Three 10 mm cables cross a robot's elbow through the middle of its oil-filled reducer. They need a lining that keeps the oil away from them.

Measure from the wall of the forearm's housing, on the side that faces the reducer. There the wall has a Ø38 hole, 14 mm deep and chamfered 0.5 mm at its mouth, which leads into the dry cable room; the lining is held here and turns with this housing. From 22 to 95 mm the reducer leaves a passage of Ø42. From 109 to 116 mm a lip seal for a Ø40 shaft sits in the other arm, and beyond it all is open.

The elbow swings through 255° at up to 175°/s. The cables fit a circle of Ø25, and a bought rubber insert, chosen to suit the bore, will close the lining round them at the housing end. We need 100 a year.

The lip seal decides the outside: Ø40, ground where the lip runs. That leaves 1 mm all round in the reducer's Ø42 passage, so nothing touches as the elbow swings. At 175°/s the surface passes the lip at only 0.06 m/s, so C45 steel serves without hardening.

One end steps down to Ø37.96 over 14 mm. It is bonded into the housing's hole, and the step stops it against the wall. The step's edge stays sharp, only deburred, which makes its seat 0.5 mm wide. A 0.4 mm chamfer there, with the 0.5 mm one at the hole's mouth, would leave only 0.1 mm. The bond also seals the joint.

The bore is Ø34 from end to end. It leaves room for a rubber insert round the Ø25 cable bundle, and still a wall of 3 mm, or 2 mm at the bonded end and 0.9 mm at the tip of the other, where the bore's edge has a 0.5 mm chamfer.

At 132 mm overall, the tube ends 2 mm past the seal. A 0.5 mm chamfer would leave Ø39 there, and the relaxed lip is narrower, so the edge could cut it or fold it over. This end therefore has a taper to Ø36.8 over its last 3.5 mm, about 25° to the axis and free of burrs. The taper stops 2 mm short of the lip, which runs near the middle of the seal. It is turned from tube, which saves drilling out a long bore.

CAD program (CadQuery, mm):

```python
"""Elbow cable tube. z = 0 is its bonded end, at the cable room; the wall's face toward the reducer, from which the brief measures, is at z = 14."""

import cadquery as cq

PLAY = 0.04
LEAD = 0.5  # lead-in chamfer

spigot = (38 - PLAY) / 2

result = (
    cq.Workplane("XZ")
    .polyline(
        [
            (34 / 2 + LEAD, 0),
            (spigot - LEAD, 0),
            (spigot, LEAD),
            (spigot, 14),
            (40 / 2, 14),  # the step's edge stays sharp
            (40 / 2, 128.5),
            (36.8 / 2, 132),  # tapers the end that enters the lip seal
            (34 / 2 + LEAD, 132),
            (34 / 2, 132 - LEAD),
            (34 / 2, LEAD),
        ]
    )
    .close()
    .revolve(360, (0, 0), (0, 1))
)
```
